- Closes the top of a drilling head's tower over the turning spindle and keeps dirt out. 40 a year.
- The operator takes it off by hand to drive out a stuck tool with a bar through the spindle. Its seat is then up to 2,198 mm above the floor.
- Heights are from that seat.
- Tower: flat face, 106 across, with an M80 × 2 thread 16 deep.
- Spindle: its splined end, 28 across, comes up to 5 below the seat.
- Handle: a rod 12.03 across and 94 long, rising outward at 12°. Its outer end must stand 122 from the axis and 40 up, and it has to hold without a nut.
- Ceiling: 300 above the seat with the cross rail, which carries the head, at its top. The bar has to reach about 750 down from the seat to the tool, so it comes in four lengths of 200, screwed together as they go in, and then stands 50 above the seat for the hammer. With the rail run right down, its 508 of travel would leave 808 for a bar in one piece, but only 170 between the spindle's nose and the table, and a longer tool would strike the table.
- Workshop air with some oil.

Someone unscrews this overhead, with arms raised, so weight decides the material. In aluminium the dome weighs 0.34 dm³ × 2.7 = 0.9 kg; in cast iron it would be about 2.5 kg. At 40 a year it is turned from bar, which needs no pattern.

The threaded collar goes 13 down into the tower, past the spindle's end, so it has to be hollow. A 60 mm bore leaves 16 mm all round the splines. It runs on to 36 above the seat.

What remains beside the bore is a wall about 21 thick, and that is the handle's seat. The hole is reamed to 12 for a press fit and slopes at 12°, as the handle does.

Between thread and seat a neck of 77 lies below the thread's root, so the dome screws down flat. Outside, it starts at 106 like the tower and closes in a 40 mm radius, 62 high, with no ledge for chips.

The part in build123d (millimetres):

```python
"""Dome."""

import math
from build123d import *

CUT = Mode.SUBTRACT
DOME_H = 62
DOME_THREAD = 80
BED = Location()


def outline(points, plane=Plane.XY):
    """A face through corners (u, v) or (u, v, radius)."""
    corners = []
    for k, point in enumerate(points):
        here, radius = Vector(point[:2]), point[2] if len(point) > 2 else 0
        a, b = ((Vector(points[j % len(points)][:2]) - here).normalized() for j in (k - 1, k + 1))
        half = math.radians(a.get_angle(b)) / 2
        corners.append([here + a * radius / math.tan(half), here + (a + b).normalized() * radius * (1 / math.sin(half) - 1), here + b * radius / math.tan(half)] if radius else [here])
    edges = []
    for k, corner in enumerate(corners):
        if (corner[0] - corners[k - 1][-1]).length > 1e-6:
            edges.append(Edge.make_line(corners[k - 1][-1], corner[0]))
        if len(corner) > 1:
            edges.append(Edge.make_three_point_arc(*corner))
    return plane * Face(Wire(edges))


def turned(points, place=BED, mode=Mode.ADD):
    """A half section (r, z) revolved about the z of place."""
    with BuildPart() as feature:
        revolve(outline(points, Plane.XZ), Axis.Z)
    add(place * feature.part, mode=mode)


def boss(diameter, start, end, place=BED, edge=0, mode=Mode.ADD):
    turned([(0, start), (diameter / 2, start), (diameter / 2, end, edge), (0, end)], place, mode)


def bore(diameter, start, end, place=BED):
    boss(diameter, start, end, place, mode=CUT)


def stepped(start, steps, place=BED, lead=0.8, mode=Mode.ADD, blind=0):
    """A shaft along z through steps (diameter, end), chamfered at both ends; as a cut, a stepped bore with lead-ins, blind at its start (-1) or end (1)."""
    points, z = [], start
    for diameter, end in steps:
        points += [(diameter / 2, z), (diameter / 2, end)]
        z = end
    (r0, _), (r1, _), side = points[0], points[-1], lead if mode == CUT else -lead
    first = points[:1] if blind < 0 else [(r0 + side, start), (r0, start + lead)]
    last = points[-1:] if blind > 0 else [(r1, z - lead), (r1 + side, z)]
    turned([(0, start), *first, *points[1:-1], *last, (0, z)], place, mode)


def toward(start, end):
    """The place at end whose z runs on from start."""
    return Plane(end, z_dir=Vector(end) - Vector(start)).location


DOME_HANDLE = [(0, 30, 20), (0, 122, 40)]

with BuildPart() as dome:
    turned([(0, 0), (53, 0), (47, DOME_H, 40), (0, DOME_H)])
    stepped(-13, [(DOME_THREAD, -4), (DOME_THREAD - 3, 1)])
    bore(60, -13, 36)
    bore(12, -99, -60, toward(*DOME_HANDLE))

result = dome.part
```
